Two deck lids of an outdoor robot meet with a 2 mm gap, and rain must not get in there. Design the strap that bridges the hull under this joint. It has to lift out by hand when the bay is serviced.

Datum: middle of the gap, at the height of the hull's rim; x forward.
- The hull is 456 mm wide inside, with 2 mm walls. Each wall has a notch at x = 0, 12.6 wide and 2 deep.
- The lids' undersides lie 2 mm above the rim. Their 3 mm foam bears from x = -13 to -1 and from 1 to 23.
- The front lid is held by an M5 screw at x = 13, on the hull's middle.
- Room below the rim: 25 mm behind x = 10, and 12 mm ahead of it.

100 a year.

The foam needs a level landing from x = -13 to 23, across the whole hull. I use a strip of 2 mm 5052 aluminium, 52 mm wide, from x = -25 to 27. It is laser-cut, bent once and powder coated, and light to lift out.

At each end a 12 mm tongue lies in the wall's notch. It is as thick as the notch is deep, so strap and rim form one level face, and it ends flush with the wall's outside. Beside the tongues the strip stops 0.5 mm short of the walls from x = -14 to 14, and 5 mm short elsewhere. The front foam therefore has no landing in those 5 mm from x = 14 to 23. It loses no seal by that, because water from the gap must be stopped sooner, before the 0.5 mm slits along the walls, which begin at the tongue's edges, x = -6 and 6. Each foam has 5 mm of tongue for this, where the wall's own edge gives it only 2.

A flat 2 mm strip would sag under the foam over 456 mm. The rear edge is therefore bent down by 16 mm, where there is room for it, which makes the section about fifty times as stiff. The front edge stays flat because only 12 mm is free there. A 6.4 mm hole takes a clinch nut for the lid's M5 screw.

The model, in build123d:

```python
"""Seam strap."""

import math
from functools import cache
from build123d import *

HALF = 230
SKIN = 2
LID_T = 2
INSIDE = HALF - SKIN
RIM = 476
TAIL = -578
TAIL_BEVEL = 52
REAR_LID = (TAIL + TAIL_BEVEL - 3, 226)
FRONT_LID = (228, 438)
DECK_SCREWS = (240, 420)
SEAM_X = (REAR_LID[1] + FRONT_LID[0]) / 2
SEAM_TAB = 12
CUT = Mode.SUBTRACT


def polar(radius, angle, about=(0, 0)):
    return (about[0] + radius * math.cos(math.radians(angle)), about[1] + radius * math.sin(math.radians(angle)))


def heading(a, b):
    return math.degrees(math.atan2(b[1] - a[1], b[0] - a[0]))


def outline(corners, plane=Plane.XY):
    """A closed sketch through corners (x, y) or (x, y, radius)."""
    with BuildSketch(plane) as sketch:
        make_face(Wire.make_polygon([c[:2] for c in corners]).edges())
        for corner in corners:
            if len(corner) > 2:
                fillet(sketch.vertices().sort_by_distance(corner[:2])[0], corner[2])
    return sketch.sketch


def folded(path, thickness, plane):
    """The section of a bent sheet that lies to the left of path; the inside radius is one thickness."""
    ways = [heading(a, b) for a, b in zip(path, path[1:])]
    near, far = [path[0]], [polar(thickness, ways[0] + 90, path[0])]
    for corner, before, after in zip(path[1:], ways, ways[1:]):
        turn = (after - before + 180) % 360 - 180
        near.append((*corner, thickness * (2 if turn > 0 else 1)))
        far.append((*polar(thickness / math.cos(math.radians(turn / 2)), before + 90 + turn / 2, corner), thickness * (1 if turn > 0 else 2)))
    return outline([*near, path[-1], polar(thickness, ways[-1] + 90, path[-1]), *far[::-1]], plane)


def discs(centres, diameter, plane=Plane.XY):
    with BuildSketch(plane) as sketch:
        with Locations(*centres):
            Circle(diameter / 2)
    return sketch.sketch


def slab(size, about=(0, 0), plane=Plane.XY, radius=0):
    with BuildSketch(plane) as sketch:
        with Locations(about):
            RectangleRounded(*size[:2], radius) if radius else Rectangle(*size[:2])
    return sketch.sketch


def level(z):
    return Plane.XY.offset(z)


CLINCH = {4: (5.4, 7.9), 5: (6.4, 8.7)}  # a clinch nut's hole and body
CLINCH_HOLE = CLINCH[5][0]


@cache
def make_seam_strap():
    """Lies in notches of the hull's sides, flush with them; both lids seal on it. Drawn in its place in the hull: the brief's datum is at (227, 0, 476)."""
    with BuildPart() as strap:
        extrude(folded([(SEAM_X + 27, RIM), (SEAM_X - 25, RIM), (SEAM_X - 25, RIM - 16)], LID_T, Plane.XZ), INSIDE - 5, both=True)
        extrude(slab((28, 2 * INSIDE - 1), (SEAM_X, 0), level(RIM)), -LID_T)
        extrude(slab((SEAM_TAB, 2 * HALF), (SEAM_X, 0), level(RIM)), -LID_T)
        extrude(discs([(DECK_SCREWS[0], 0)], CLINCH_HOLE, level(RIM)), -LID_T, mode=CUT)
    return strap.part


result = make_seam_strap()
```
